In a robot's flip wrist, two of these pins cross a fork: one is the pivot, the other links the fork to an air cylinder's rod end with a 10.02 mm bore. Measured from the fork's one outer face, its cheeks lie at 0 to 10 and 38.05 to 48.05 mm with 10 mm bores, the pivot's two 12 mm long bushes of 10.01 mm bore stand just inside them, and an M5 set screw bears on the pin in the middle of each cheek to stop it turning. With the air holding the wrist on its end stop, the pivot carries 2 kN across the fork; it swings 90 degrees every few seconds, it must be removable, and 600 pins are needed a year.

The same fork width in both places allows one pin for both. It is turned from C45 to 9.98 mm, which slides through the cheeks and leaves 0.03 mm in the bushes.

Each cheek passes 1 kN to the bush beside it, and their middles are 11 mm apart. That bends the pin to 1000 × 11 / 98 mm³ = 112 MPa, well within C45.

The pin is hardened and ground between the cheeks, where the bushes rub. Under the cheeks it stays soft, so the set screws can bite. On a round pin the burrs they raise would jam in the cheeks' 0.02 mm of play and score the bushes on the way out. So a flat 0.5 mm deep and 6 mm long is milled under each screw, with their middles 5 and 43.05 mm from the underside of the head and in line, as the screws are. At that depth a flat is 4.4 mm wide, more than the screw's point, and the burrs stay below the round.

A head of 14 × 2 mm stops it on one side. On the other, a groove 9.6 mm in diameter and 1.1 mm wide takes a standard circlip, so with those flats the pin comes out without a press. The groove starts 0.1 mm beyond the cheek, so the clip always goes in. A 0.6 mm chamfer leads the pin through the bores.

The part in build123d (millimetres):

```python
"""Wrist pin."""

from build123d import *

PIN_D, PIN_HEAD, PIN_TAIL, CLIP_GROOVE = 10, (14, 2), 3.5, (9.6, 1.1)  # DIN 471 circlip 10 x 1
PIN_PLAY, PIN_LEAD, CLIP_PLAY = 0.02, 0.6, 0.1
LOCK_FLAT = (0.5, 6)  # depth and length of the flat under each cheek's set screw
KNUCKLE_W = 26
BUSH_FLANGE = (18, 1)
CHEEK_T = 10
FORK_PLAY = 0.05
FORK_W = KNUCKLE_W + 2 * BUSH_FLANGE[1] + FORK_PLAY + 2 * CHEEK_T


def outline(corners):
    """A sketch from corners (u, v) or (u, v, radius)."""
    with BuildSketch() as sketch:
        Polygon(*[c[:2] for c in corners], align=None)
        for u, v, radius in (c for c in corners if len(c) > 2):
            fillet(sketch.vertices().sort_by_distance((u, v, 0))[0], radius)
    return sketch.sketch


def turned(profile, mode=Mode.ADD):
    """Revolves a profile of (radius, z) about z."""
    revolve(Plane.XZ * outline(profile), axis=Axis.Z, mode=mode)


grip = FORK_W

r, head, (groove_d, groove_w) = (PIN_D - PIN_PLAY) / 2, PIN_HEAD[0] / 2, CLIP_GROOVE
near, tip = grip + CLIP_PLAY, grip + PIN_TAIL
with BuildPart() as pin:
    turned([(0, -PIN_HEAD[1]), (head - 0.4, -PIN_HEAD[1]), (head, -PIN_HEAD[1] + 0.4), (head, 0), (r, 0), (r, near), (groove_d / 2, near),
            (groove_d / 2, near + groove_w), (r, near + groove_w), (r, tip - PIN_LEAD), (r - PIN_LEAD, tip), (0, tip)])
    with Locations(*[(0, r - LOCK_FLAT[0], z) for z in (CHEEK_T / 2, grip - CHEEK_T / 2)]):  # the middles of the cheeks
        Box(PIN_D, 1, LOCK_FLAT[1], align=(Align.CENTER, Align.MIN, Align.CENTER), mode=Mode.SUBTRACT)

result = pin.part
```
